Twelve fixed wheels carry a ride's turntable. They need a smooth running surface under its frame, made as a ring of equal pieces.

- Wheels: cast polyamide, 160 mm across and 80 mm wide, running at 2,600 mm radius from the turntable's centre.
- Load: up to 22 kN a wheel; each spot is passed twelve times a turn.
- The frame above is flat and level. It has beams every 30°, with straight cross-pieces 100 mm wide between them along the track. Midway between two beams, the middle of a cross-piece lies 2,560 mm from the turntable's centre.
- At two opposite places the ring also crosses a pair of hollow girders, each 250 mm wide with 6 mm walls. Only their side walls are stiff. The 150 mm gap between the two has no beam; a plate 30 mm thick backs the track there.
- The pieces are welded to the frame and to each other.
- 72 pieces a year, used outdoors.

The hard spot is the hollow girder, where the track has to span from one side wall to the other, 244 mm. Treated as a continuous strip, it sees 22,000 × 244 / 8 = 671 N·m. A plate 90 × 20 mm then carries 112 MPa. At 15 mm it would carry 199 MPa, too much for a load that returns twelve times a turn.

The width of 90 mm leaves 5 mm beside the wheel on each side.

A whole ring would be 5.3 m across, more than an ordinary plate. A 60° piece is about 2.65 m long and nests well with others on one sheet. Each is laser-cut from S355, which welds readily to the frame. The ends are plain radial cuts. They butt under the middle of a cross-piece and are ground flush. The cross-piece backs the inner 55 mm of the joint; the outer 35 mm stands out beyond it. The wheel reaches 30 mm past its edge, with 22,000 × 30 / 80 = 8,250 N at 15 mm on average, or 124 N·m. Even if only 30 mm of the track's length takes that, it carries 62 MPa.

The model, in CadQuery:

```python
"""Track segment."""

import math
import cadquery as cq

WHEEL_R = 2600
TRACK_W = 90
TRACK_T = 20
TRACK_SEGMENTS = 6


def sin(degrees):
    return math.sin(math.radians(degrees))


def cos(degrees):
    return math.cos(math.radians(degrees))


def polar(r, angle, centre=(0, 0)):
    return centre[0] + r * cos(angle), centre[1] + r * sin(angle)


def arc_strip(inner, outer, span):
    """A piece of a ring, even about +x."""
    return (
        cq.Workplane("XY")
        .moveTo(*polar(inner, -span / 2))
        .lineTo(*polar(outer, -span / 2))
        .threePointArc((outer, 0), polar(outer, span / 2))
        .lineTo(*polar(inner, span / 2))
        .threePointArc((inner, 0), polar(inner, -span / 2))
        .close()
    )


def make_track_segment():
    return arc_strip(
        WHEEL_R - TRACK_W / 2, WHEEL_R + TRACK_W / 2, 360 / TRACK_SEGMENTS
    ).extrude(TRACK_T)


result = make_track_segment()
```
